A voltage converter in a box of 40 x 60 x 40 mm, about 90 g, is to hang beside a drone's battery tray. Coordinates are in mm from the hub's axis, x forward and y left, with heights from the tray's underside. The bracket shares two of the tray's M3 screws, at (50.4, 56.3) and (23.6, 71.8), and lies against the underside. The box's back is an upright face at y = 82, centred on x = 40, with two M3 screws at x = 32 and 48, 15 mm up. The tray's edge reaches y = 78.2 beside the bracket, and a 6 mm post hangs below the tray at (10, 72). A hard landing triples the box's weight. Fifty a year, used outdoors.

Two faces at right angles call for one piece of sheet with one bend. 5052 takes a tight bend without cracking, which 7075 doesn't, and 1.5 mm is plenty for a load of 0.09 × 9.81 × 3 = 2.6 N.

The foot lies under the tray and the wall turns up past its edge, 2.3 mm clear, to 22 mm above the underside. The box therefore sits beside the tray instead of hanging wholly below it. The bracket is 40 mm wide, as the box is, and starts at x = 17, clear of the post.

The inside bend radius is 1.5 mm, equal to the sheet. All four holes are at least 5 mm from the bend, so they stay round. The foot's inner corner, which neither screw needs, is cut off.

The part in build123d (millimetres):

```python
"""Converter bracket. Z counts from the plane of the drone's arms, so the tray's underside is at z = -76 (TRAY_Z)."""

import math
from build123d import *

CUT = Mode.SUBTRACT
M3_CLEAR = 3.4
ARM_ANGLES = [60 * k for k in range(6)]
PLATE_T = 2
CLAMP_PITCH = 31
CLAMP_SIDES = (-CLAMP_PITCH / 2, CLAMP_PITCH / 2)
ROOT_CLAMPS = (42, 74)
TRAY_TOP = -74
TRAY_Z = TRAY_TOP - PLATE_T
BOX_AT = (40, 82, -71)
BRACKET_T = 1.5
BOX_SCREWS = [(-8, -10), (8, -10)]
BRACKET_X, BRACKET_TOE, BRACKET_TOP = (17, 57), 50, -54


def polar(r, angle):
    return r * math.cos(math.radians(angle)), r * math.sin(math.radians(angle))


def turn(point, angle):
    return polar(math.hypot(*point), angle + math.degrees(math.atan2(point[1], point[0])))


POST_HOLES = [turn((ROOT_CLAMPS[1], y), a) for a in ARM_ANGLES if a % 180 for y in CLAMP_SIDES]
BRACKET_HOLES = POST_HOLES[:2]


def outline(points, radius=0, plane=Plane.XY):
    """A sketch through the points, its corners rounded."""
    with BuildSketch(plane) as sketch:
        Polygon(*points, align=None)
        if radius:
            fillet(sketch.vertices(), radius)
    return sketch.sketch


def prism(points, z0, z1, radius=0, plane=Plane.XY, mode=Mode.ADD):
    extrude(outline(points, radius, plane.offset(z0)), z1 - z0, dir=plane.z_dir, mode=mode)


def boss(d, z0, z1, at=((0, 0),), plane=Plane.XY, mode=Mode.ADD):
    with BuildSketch(plane.offset(z0)) as sketch:
        with Locations(*at):
            Circle(d / 2)
    extrude(sketch.sketch, z1 - z0, dir=plane.z_dir, mode=mode)


def holes(d, z0, z1, at=((0, 0),), plane=Plane.XY):
    boss(d, z0, z1, at, plane, CUT)


BRACKET_CORNER = [(BRACKET_X[0], 68), (47, BRACKET_TOE)]

y, z = BOX_AT[1], TRAY_Z - BRACKET_T
with BuildPart() as part:
    with BuildSketch(Plane.YZ.offset(BRACKET_X[0])) as section:
        Polygon((BRACKET_TOE, z), (y, z), (y, BRACKET_TOP), (y - BRACKET_T, BRACKET_TOP), (y - BRACKET_T, TRAY_Z), (BRACKET_TOE, TRAY_Z), align=None)
        fillet(section.vertices().sort_by_distance((y, z))[0], 2 * BRACKET_T)
        fillet(section.vertices().sort_by_distance((y - BRACKET_T, TRAY_Z))[0], BRACKET_T)
    extrude(amount=BRACKET_X[1] - BRACKET_X[0])
    prism([(BRACKET_X[0], BRACKET_TOE), *BRACKET_CORNER], z, TRAY_Z, mode=CUT)
    holes(M3_CLEAR, z, TRAY_Z, BRACKET_HOLES)
    holes(M3_CLEAR, -y, BRACKET_T - y, [(BOX_AT[0] + u, BOX_AT[2] - v) for u, v in BOX_SCREWS], Plane.XZ)

result = part.part
```
